A leg of a solar walking toy is carried round by a crank pin while a guide link steadies its top. Pupils should be able to move its pivots in 5 mm steps and watch the walk change.

Measured down the leg from its top pivot:
- 0 mm: M3 screw to the guide link, which runs 0.1 mm from the leg's inner face.
- 35 mm: M3 crank pin, with a nut on the inside and a spacer 10 mm across on the outside.
- 65 mm: the ground.
- Another leg passes just above; stay within 7 mm beyond the top pivot.
- The screws allow 4 mm of thickness.
- Foot load, with a hand pressing on the toy: 17 N along the leg and 7 N sideways.
- The same piece serves left and right.

Volume: 20,000 a year, for dry outdoor use.

A straight perforated strip meets the pivots and the wish to experiment: thirteen 3.2 mm holes, every 5 mm from 0 to 60. ABS is tough for children's hands, and moulding forms all the holes at once.

The strip is 13.4 mm wide with a 2.6 mm web. The sideways push is the harder load: 7 N × 30 mm at the crank pin, over a web of (13.4 − 3.2) × 2.6² / 6 = 11.5 mm³, gives 18 MPa in the web alone. Rims 1 mm wide along both edges, rising to 3.2 mm, stiffen it further without a thick section that would sink. Their tops are stressed more than the web, though: with the rims, and less the two ejector marks beside the hole, the section has 16.3 mm⁴ and its top lies 1.88 mm from the bending axis, so 210 N mm × 1.88 / 16.3 = 24 MPa. ABS yields at about 40 MPa and bears this.

It ends 6 mm above the top pivot, inside the 7 mm allowed, and 5 mm below the last hole, which puts the foot at 65 mm. The strip is symmetrical about its length, so it fits either side of the toy. The sides have 1° of draft.

The model, in FreeCAD:

```python
"""Middle leg."""

import math

import FreeCAD as App
import Part
from FreeCAD import Vector

LEFT, RIGHT = 1, -1
SIDES = (LEFT, RIGHT)
DRAFT = 1
HOLE = {2: 2.3, 2.5: 2.8, 3: 3.2}
STRIP_W, STRIP_T, WEB_T, RIM_W, RIM_R = 13.4, 3.2, 2.6, 1, 0.3
FULL_END = 6
FOOT_END = 5
CLOSE_PITCH = 5
MARKS, MARK_D, MARK_OFF, MARK_DEPTH = (5, 15, 35, 55, 75), 3, 3.7, 0.2  # ejector marks
MIDDLE_LEG = 60
last = MIDDLE_LEG
end = FOOT_END
pitch = CLOSE_PITCH

length = FULL_END + last + end
channel = STRIP_W - 2 * RIM_W
inset = STRIP_T * math.tan(math.radians(DRAFT))

# The wedge narrows along y, so it is turned to narrow upwards
part = Part.makeWedge(
    -FULL_END, 0, -STRIP_W / 2,
    -STRIP_W / 2 + inset, -FULL_END + inset,
    last + end, STRIP_T, STRIP_W / 2,
    STRIP_W / 2 - inset, last + end - inset,
)
part.rotate(Vector(0, 0, 0), Vector(1, 0, 0), 90)

part = part.cut(
    Part.makeBox(2 * length, channel, STRIP_T, Vector(last / 2 - length, -channel / 2, WEB_T))
)

rim_edges = [
    e for e in part.Edges
    if e.CenterOfMass.z > STRIP_T - 0.01 and e.BoundBox.XLength > length / 2
]
part = part.makeFillet(RIM_R, rim_edges)

cutters = [
    Part.makeCylinder(HOLE[3] / 2, STRIP_T + 2, Vector(x, 0, -1))
    for x in range(0, last + 1, pitch)
]
cutters += [
    Part.makeCylinder(MARK_D / 2, MARK_DEPTH, Vector(x, s * MARK_OFF, WEB_T - MARK_DEPTH))
    for x in MARKS if x < last for s in SIDES
]
part = part.cut(cutters)

result = part
Part.show(result)
```
